Under a rotor of a spraying drone, a spray nozzle of 42 g has to hang at a set height from a boss with an M14 x 1 thread. The boss is 14 mm deep from its lower face, with electronics directly above, and a 4 mm lock nut goes below it; the nozzle's M12 x 1 socket is 9 mm deep, and its rim belongs 94.5 mm below the boss. Liquid comes by a separate 8 mm hose, whose axis runs 17 mm beside the boss's; blades pass overhead up to 133 times a second, fertiliser drips on everything, and 800 a year are required.

No liquid flows through it, so stiffness decides the section. A tube of 14 mm with an 8 mm bore has 1,685 mm⁴. With 50 g acting 125 mm below a rigid boss, 3EI/L³ gives about 180 N/mm and a natural frequency near 300 Hz, well above the 133 Hz of the passing blades. It also leaves 6 mm to the hose.

It is turned from 6061-T6 and anodised against the fertiliser. The top 20 mm are threaded: 13.5 mm enter the boss, which stops 0.5 mm short of the electronics, and the lock nut takes the next 4 mm.

A shoulder 108 mm from the top seats on the nozzle's rim and sets the height. Below it, a 2 mm relief lets the M12 x 1 thread run out, and the 8.5 mm tip ends short of the socket's floor. The bore only saves weight.

CAD program (build123d, mm):

```python
"""Short stalk. z = 0 is its top end, 13.5 mm above the boss's lower face, and the nozzle's end points to -z."""

from build123d import *

STALK_D = 14
STALK_BORE = 8
TIP_D, TIP_L, TIP_RELIEF_D, TIP_RELIEF = 12, 8.5, 10.6, 2  # M12 x 1 in the nozzle body
SHORT_STALK = 108


def turned(profile, axis=Axis.Z):
    """A body of revolution from (diameter, place along the axis) corners."""
    with BuildPart() as part:
        with BuildSketch(Plane.XZ if axis == Axis.Z else Plane.XY):
            Polygon(*[(d / 2, z) if axis == Axis.Z else (z, d / 2) for d, z in profile], align=None)
        revolve(axis=axis)
    return part.part


def stalk_outside(length):
    """From the top down to the tip that the nozzle screws on."""
    return [(STALK_D - 1.2, 0), (STALK_D, -0.6), (STALK_D, -length), (TIP_RELIEF_D, -length), (TIP_RELIEF_D, -length - TIP_RELIEF), (TIP_D, -length - TIP_RELIEF),
            (TIP_D, 0.6 - length - TIP_L), (TIP_D - 1.2, -length - TIP_L)]


length = SHORT_STALK

result = turned([(STALK_BORE, 0), *stalk_outside(length), (STALK_BORE, -length - TIP_L)])
```
